An encoder with its own bearings rides on the end of a motor shaft; a thin spring tether stops its body from turning. The part wanted here anchors that tether. Angles are about the shaft.

- Housing in front: recess 48 mm across and 1.5 mm deep, with M2.5 threads at radius 21.2, 45° and 225°.
- Cover behind: 48 mm bore, starting 1 mm behind the joint, to be centred by this part over at least 1 mm.
- Shaft: 5.98 mm, turning at 3,750 rpm. The housing's own hole round it is 11.5 mm and should be closed as far as possible against brake dust.
- Tether: two M2.5 screws, 4 mm long, through 0.3 mm sheet, at radius 21, 0° and 180°.
- Encoder plug, 10.5 x 4 mm, and its wires pass at 90°, in line with a slot 6 mm wide at radius 19.3, its end centres 28° apart.
- Only the encoder's bearing drag acts on it. Yearly need: 1,000.

The load is almost nothing, so fits and access decide the shape. A plain disc, 47.94 mm across and 4 mm thick, sits 1.5 mm deep in the housing and stands 2.5 mm out of it. That rim centres the cover, so one turned diameter lines up both neighbours.

Four millimetres also gives the tether screws 3.7 mm of thread without their tips coming through.

The 6.5 mm bore leaves 0.26 mm round the shaft. This closes most of the housing's larger hole to dust and touches nothing. Two clearance holes take the fixing screws, and a curved slot matches the housing's for the plug and wires. Outside the slot 1.7 mm of rim remains.

I turn and part it from 6061-T6 bar, face the second side, then drill, tap and mill the slot. It is left unpainted, because paint would spoil the fit at the rim.

CAD program (build123d, mm):

```python
"""Encoder plate."""

import math
from build123d import *

LEAD_IN = 0.4
CLEAR = {2.5: 2.7, 3: 3.4}


def polar(radius, angle):
    return (radius * math.cos(math.radians(angle)), radius * math.sin(math.radians(angle)))


SPIGOT_D = 48
SPIGOT_PLAY = 0.06
LEAD_WAY_R, LEAD_WAY_W, PAIR_WAY_R, PAIR_WAY_W, LEAD_WAY_SPAN = 21, 3, 19.3, 6, 28  # PAIR_WAY: the curved slot for the encoder's plug and wires; LEAD_WAY_SPAN: degrees between its end centres; LEAD_WAY_R and LEAD_WAY_W are defaults that this part does not use
ENCODER_PLATE_T = 4
ENCODER_PLATE_BORE = 6.5
PLATE_SCREW_R = 21.2
PLATE_SCREW_ANGLES = (45, 225)
TETHER_R = 21
TETHER_SCREWS = [(TETHER_R, 0), (-TETHER_R, 0)]


def ring_section(outside, bore, length, outer_chamfer=0.0, inner_chamfer=0.0):
    with BuildSketch(Plane.XZ) as section:
        with Locations((bore / 2, 0)):
            Rectangle((outside - bore) / 2, length, align=(Align.MIN, Align.MIN))
        if outer_chamfer:
            chamfer(section.vertices().group_by(Axis.X)[-1], outer_chamfer)
        if inner_chamfer:
            chamfer(section.vertices().group_by(Axis.X)[0], inner_chamfer)
    return section.sketch


def lead_way_sketch(angle, z, width=LEAD_WAY_W, radius=LEAD_WAY_R):
    with BuildSketch(Plane.XY.offset(z)) as way:
        with BuildLine(mode=Mode.PRIVATE):
            arc = CenterArc((0, 0), radius, angle - LEAD_WAY_SPAN / 2, LEAD_WAY_SPAN)
        SlotArc(arc, width)
    return way.sketch


with BuildPart() as plate:
    revolve(ring_section(SPIGOT_D - SPIGOT_PLAY, ENCODER_PLATE_BORE, ENCODER_PLATE_T, LEAD_IN, 0.3), Axis.Z)
    with Locations(*[polar(PLATE_SCREW_R, a) for a in PLATE_SCREW_ANGLES]):
        Hole(CLEAR[2.5] / 2)
    with Locations(*TETHER_SCREWS):
        Hole(2.5 / 2)
    extrude(lead_way_sketch(90, 0, PAIR_WAY_W, PAIR_WAY_R), amount=ENCODER_PLATE_T, mode=Mode.SUBTRACT)

result = plate.part
```
